Each of a robot's two shoulders has a service opening that needs a cover, so 200 a year. Datum: the shoulder axis, at the outer face of the shoulder ball. That face is a flat 76 mm across, in a plastic wall 2 mm thick, with a 46 mm round hole in its middle. Three small screw holes on a 56 mm circle should be hidden too. Through the opening, fitters reach the arm's screws and a cable plug. The cover must therefore come off with a firm pull by hand, without tools, and go back on many times. Inside the wall, a cable socket starts 25 mm below the axis; its plug, 10 mm wide, reaches up to 15 mm below the axis. Outside, the cover may stand 15 mm proud. It swings with the arm and carries no load, but visitors will touch it, so it can't have sharp edges or rattle.

The cap is a low dome, 72 mm across and 12 mm high, with a 1.8 mm wall and a rounded rim. It hides both the hole and the three screw holes, and stays on the flat.

Three hooks reach through the 46 mm hole and catch behind the 2 mm wall. Their barbs overlap its edge by 0.5 mm and have a ramp on both sides, so the cap snaps on and lets go at a firm pull. The barbs end 23.5 mm from the axis, short of the socket, and the cap goes on with no hook straight below the axis, where the plug lies.

I root the hooks in the dome rather than at the wall, which gives each about 9.5 mm of free length. With 2 mm of thickness, the strain is 1.5 × 2 × 0.5 / 9.5² = 1.7 %, which PA12 stands repeatedly. The cap is sintered standing on edge, so that the hooks lie within the layers and don't split between them. It is then filled and painted.

The model, in CadQuery:

```python
"""Shoulder cap."""

import math

import cadquery as cq

ARM_WALL = 2
SHOULDER_CAP_D = 72
SHOULDER_CAP_H = 12
BALL_HOLE_D = 46
CAP_WALL, HOOK_ARC, HOOK_T, HOOK_BARB = 1.8, 17, (2, 1.7), 0.6
d = SHOULDER_CAP_D
high = SHOULDER_CAP_H
hole = BALL_HOLE_D

r, edge, barb = d / 2, hole / 2 - 0.1, -ARM_WALL


def dome(wall):
    x, top, side = r - wall, high - wall, 0.5 * high - wall
    ball = (x**2 + (top - side) ** 2) / (2 * (top - side))
    middle = (x / 2, top - ball + math.sqrt(ball**2 - (x / 2) ** 2))
    profile = (
        cq.Sketch()
        .segment((0, top), (0, 0))
        .segment((0, 0), (x, 0))
        .segment((x, 0), (x, side))
        .arc((x, side), middle, (0, top))
        .assemble()
        .vertices(">X exc <Y")
        .fillet(4 - wall)
    )
    return cq.Workplane("XZ").placeSketch(profile).revolve(360, (0, 0), (0, 1))


cap = dome(0).cut(dome(CAP_WALL))

top = high - CAP_WALL / 2 - 0.5 * high * (edge / r) ** 2
root, tip = HOOK_T
hook = (
    cq.Workplane("XZ")
    .polyline([
        (edge - root, top), (edge - tip, barb), (edge - tip, barb - 2.8), (edge - 0.4, barb - 2.8),
        (edge + HOOK_BARB, barb - HOOK_BARB - 0.3), (edge + HOOK_BARB, barb - HOOK_BARB),
        (edge, barb), (edge, top),
    ])
    .close()
    .revolve(HOOK_ARC, (0, 0), (0, 1))
)
for turn in (0, 120, 240):
    cap = cap.union(hook.rotate((0, 0, 0), (0, 0, 1), turn - HOOK_ARC / 2))

result = cap
```
